This is the visible turning deck of a pan-tilt camera, from which two arms rise. Heights are from the base's lower edge, the rest from the pan axis.

The base ends at 38.5 mm. Its outside is a cone that leans in by 2.7° and would be 69.6 mm in radius at 39.5 mm; the deck continues it. A steel frame turns with the deck: its web is 40 mm wide with its top at 37, clearance holes for 2.2 mm screws lie at (±38, ±14), and its uprights, 50 mm wide, rise at x = ±52 to ±54.5. The arm shells start at a seam 54 mm up, with inner faces at x = ±45.2 and about 61 mm wide. The arms and their feet are open outwards; a separate cover closes each side, down to 39.5 mm, and fits between the feet's side walls with a gap of 0.25 mm.

The head swings down to 45.7 mm. Inside the base is a well of 62.5 mm radius, with screw bosses up to 33.5 mm. At its rear a stop, 3.5 mm wide, spans radius 59.2 to 63.8 mm and ends at 38.5. Pan must end at ±172°, where a hand can press with 50 N. Make 20,000 a year.

The deck has to hide the frame, meet the arms and end the pan travel, so I mould all of it in one piece of PC-ABS with 2 mm walls, but 1.5 mm where the feet face the head.

Its top lies at 43.5 mm, 2.2 mm under the swinging head, and its edge stops 1 mm above the base. Both arm feet belong to this piece and blend into the deck with an 8 mm radius, so their only joint with the arm shells is the seam at 54 mm. The feet are hollow and open, and the uprights pass through.

Four bosses stand on the frame's web. Screws come from below, so none shows.

A lug at the front hangs down to 35.5 mm, between radius 59.5 and 61.5 mm. It overlaps the stop by 3 mm and clears the bosses by 2 mm. Its 12.5° arc, with the stop's own width, leaves ±172°. Pressed with 50 N, 4.5 mm from its root, it sees 225 / 58 = 4 MPa.

The model, in FreeCAD:

```python
"""Platform."""

import FreeCAD as App
import Part
from FreeCAD import Vector
from math import asin, cos, degrees, radians, sin, tan

WALL, DRAFT = 2, 1
BOSS_D, BOSS_HOLE, BOSS_DEPTH = 4.6, 1.8, 5.1  # for 2.2 thread-forming screws
BASE_R = 71.5
CONE = 2.7
LEDGE_Z = 28
DECK_Z, DECK_TOP, SEAM_Z, TILT_Z = 39.5, 43.5, 54, 115
HUB_R = 28
HUB_X = 40
ARM_IN = 45
ARM_SPREAD = 2.3
ARM_ROUND = 9
FOOT_BLEND = 8
RIM_ROUND = 0.4
BELT_WALL = 1.5
SHEET = 2.5
FRAME_Z = 34.5
FRAME_X = 54.5
DECK_SCREWS = [(x, y) for x in (-38, 38) for y in (-14, 14)]
PAN = 172
PAN_LUG = (59.5, 61.5)
PAN_STOP_T = 3.5
BORE_DRAFT = 0.6
SEAM = (Vector(FRAME_X, 0, SEAM_Z), Vector(tan(radians(DRAFT)), 0, 1))  # between arm and platform
Z_AXIS = Vector(0, 0, 1)


def slope(angle):
    return tan(radians(angle))


def cone_r(z):
    return BASE_R - z * slope(CONE)


def half_space(origin, normal):
    """A large block that stands on the plane, on the side of its normal."""
    block = Part.makeBox(400, 400, 400, Vector(-200, -200, 0))
    block.Placement = App.Placement(origin, App.Rotation(Z_AXIS, normal))
    return block


def half_turn(shape):
    return shape.rotated(Vector(0, 0, 0), Z_AXIS, 180)


def sector(z, r0, r1, arc, grown=0):
    """A ring sector about +y, with all its sides moved outwards by grown."""
    r0, r1 = r0 - grown, r1 + grown
    a0, a1 = (radians(arc / 2) + asin(grown / r) for r in (r0, r1))
    p0 = Vector(-r0 * sin(a0), r0 * cos(a0), z)
    p1 = Vector(r0 * sin(a0), r0 * cos(a0), z)
    p2 = Vector(r1 * sin(a1), r1 * cos(a1), z)
    p3 = Vector(-r1 * sin(a1), r1 * cos(a1), z)
    return Part.Wire([
        Part.Arc(p0, Vector(0, r0, z), p1).toShape(),
        Part.LineSegment(p1, p2).toShape(),
        Part.Arc(p2, Vector(0, r1, z), p3).toShape(),
        Part.LineSegment(p3, p0).toShape(),
    ])


def envelope(inset):
    """The cone that bounds the yoke, up to the tilt axis."""
    return Part.makeCone(
        cone_r(DECK_Z) - inset,
        cone_r(TILT_Z) - inset,
        TILT_Z - DECK_Z,
        Vector(0, 0, DECK_Z),
    )


def arm_prism(inset):
    """The leg of an arm, up to its hub; it narrows towards the inside."""
    r = HUB_R + 0.3 - inset
    y, z = r * cos(radians(ARM_SPREAD)), TILT_Z + r * sin(radians(ARM_SPREAD))
    foot = y + (z - LEDGE_Z) * slope(ARM_SPREAD)
    depth = BASE_R - HUB_X
    draw = depth * slope(DRAFT) / cos(radians(ARM_SPREAD))
    sections = []
    for x, d in ((HUB_X, draw), (HUB_X + depth, 0)):
        sections.append(Part.makePolygon([
            Vector(x, d - y, z),
            Vector(x, d - foot, LEDGE_Z),
            Vector(x, foot - d, LEDGE_Z),
            Vector(x, y - d, z),
            Vector(x, d - y, z),
        ]))
    inside = half_space(
        Vector(ARM_IN + min(inset, BELT_WALL), 0, DECK_TOP), Vector(1, 0, -slope(DRAFT))
    )
    arm = Part.makeLoft(sections, True).common(inside)
    inner = min(arm.Faces, key=lambda f: f.CenterOfMass.x)
    corners = [e for e in inner.Edges if abs(e.CenterOfMass.y) > 1]
    return arm.makeFillet(ARM_ROUND - inset, corners)


def deck_form(inset):
    """The platform, blended into the feet of both arms."""
    top = DECK_TOP - inset
    arm = arm_prism(inset).cut(half_space(*SEAM))
    deck = Part.makeBox(2 * BASE_R, 2 * BASE_R, 20, Vector(-BASE_R, -BASE_R, top - 20))
    form = deck.fuse([arm, half_turn(arm)]).removeSplitter()
    feet = [
        e
        for e in form.Edges
        if abs(e.CenterOfMass.z - top) < 0.01 and HUB_X < abs(e.CenterOfMass.x) < BASE_R - 1
    ]
    return form.makeFillet(FOOT_BLEND + inset, feet)


def trimmed(form):
    """The deck, cut to the cone; one small round runs along its rim."""
    form = form.common(envelope(0))
    rim = [
        e
        for f in form.Faces
        if isinstance(f.Surface, Part.Cone)
        for e in f.Edges
        if abs(e.CenterOfMass.y) > HUB_R
    ]
    return form.makeFillet(RIM_ROUND, rim)


channel = arm_prism(WALL)
body = (
    trimmed(deck_form(0))
    .cut(deck_form(WALL).common(envelope(WALL)))
    .cut(channel)
    .cut(half_turn(channel))
)

bosses, core_pins = [], []
for x, y in DECK_SCREWS:
    foot = Vector(x, y, FRAME_Z + SHEET)
    bosses.append(Part.makeCone(BOSS_D / 2, BOSS_D / 2 + 5.5 * slope(DRAFT), 5.5, foot))
    core_pins.append(
        Part.makeCone(
            BOSS_HOLE / 2, BOSS_HOLE / 2 - BOSS_DEPTH * slope(BORE_DRAFT), BOSS_DEPTH, foot
        )
    )
body = body.fuse(bosses).cut(core_pins)

# stop lug
lug_arc = 360 - 2 * PAN - degrees((PAN_STOP_T + 0.1) / PAN_LUG[0])
lug = Part.makeLoft(
    [
        sector(FRAME_Z + 1, *PAN_LUG, lug_arc),
        sector(FRAME_Z + 1 + 6.5, *PAN_LUG, lug_arc, grown=6.5 * slope(DRAFT)),
    ],
    True,
)

result = body.fuse(lug).removeSplitter()
Part.show(result)
```
